At the open end of a wet clutch, this plate takes the pack's full clamp of 13.6 kN from a lining that spans radius 48 to 57.5 mm and hands it to a snap ring of 55.6 mm bore radius. With the lining's face as datum, the ring's underside is 4.4 mm up when the clutch is released, and the plate must leave 0.9 mm of free travel there, adjustable at assembly to take up the pack's tolerances. The drum has 32 spline spaces, 4 mm wide at their flat bottoms, 61.4 mm from the axis, widening inward at 30° a side to lands at radius 58.6 mm, a sleeve 93 mm across turns inside the plate, and 300,000 are needed yearly.

The ring holds this plate near its rim, while the lining pushes as far in as radius 48 mm, 7.6 mm inside the ring's bore. So the plate wants to dish, and the lining would then wear unevenly.

I make the flange under the ring 3.5 mm thick, which leaves the 0.9 mm, and raise the inner part to 5.8 mm. Bending stiffness goes with the cube, so that land is about 4.5 times as stiff as the flange. It ends at radius 52 mm, 3.6 mm clear of the ring, with a 0.8 mm fillet at the step.

The plate is blanked from C45 with its 32 teeth, turned for the step, hardened and tempered, and ground on both faces. Flanges are made in steps of 0.1 mm, and the fitter picks the one that gives the right travel. The 95 mm bore clears the sleeve by 1 mm.

CAD program (FreeCAD, mm):

```python
"""Backing plate."""

import FreeCAD as App
import Part
from FreeCAD import Vector
from math import cos, degrees, radians, sin

TEETH = 32
CREST_R = 63
PACK_IN_R = 47.5
OUTER_TOOTH = [(58.3, 7.3), (61, 4.2)]  # flank from root to tip: radius, width; 0.35 of backlash in the drum
TOOTH_FILLET = 0.7
BACKING_T, FLANGE_T, LAND_R, LAND_FILLET, LAND_EDGE = 5.8, 3.5, 52, 0.8, 0.3


def polar(r, angle):
    return Vector(r * cos(radians(angle)), r * sin(radians(angle)), 0)


def toothed(flank, count=TEETH):
    """The corners of a toothed outline, with a tooth on +x."""
    side = [(r, degrees(w / r / 2)) for r, w in flank]
    tooth = [(r, -a) for r, a in side] + side[::-1]
    return [polar(r, a + 360 / count * k) for k in range(count) for r, a in tooth]


corners = toothed(OUTER_TOOTH)
outline = Part.Face(Part.makePolygon(corners + corners[:1])).extrude(Vector(0, 0, BACKING_T))
upright = [e for e in outline.Edges if e.BoundBox.ZLength > BACKING_T / 2]
outline = outline.makeFillet(TOOTH_FILLET, upright)

fillet_start = Vector(LAND_R + LAND_FILLET, 0, FLANGE_T)
fillet_end = Vector(LAND_R, 0, FLANGE_T + LAND_FILLET)
inset = LAND_FILLET * (1 - sin(radians(45)))
fillet_mid = Vector(LAND_R + inset, 0, FLANGE_T + inset)

flange = Part.makePolygon([
    Vector(PACK_IN_R, 0, 0),
    Vector(CREST_R, 0, 0),
    Vector(CREST_R, 0, FLANGE_T),
    fillet_start,
])
land = Part.makePolygon([
    fillet_end,
    Vector(LAND_R, 0, BACKING_T - LAND_EDGE),
    Vector(LAND_R - LAND_EDGE, 0, BACKING_T),
    Vector(PACK_IN_R + LAND_EDGE, 0, BACKING_T),
    Vector(PACK_IN_R, 0, BACKING_T - LAND_EDGE),
    Vector(PACK_IN_R, 0, 0),
])
arc = Part.Arc(fillet_start, fillet_mid, fillet_end).toShape()
profile = Part.Wire(flange.Edges + [arc] + land.Edges)
step = Part.Face(profile).revolve(Vector(0, 0, 0), Vector(0, 0, 1), 360)

result = step.common(outline)
Part.show(result)
```
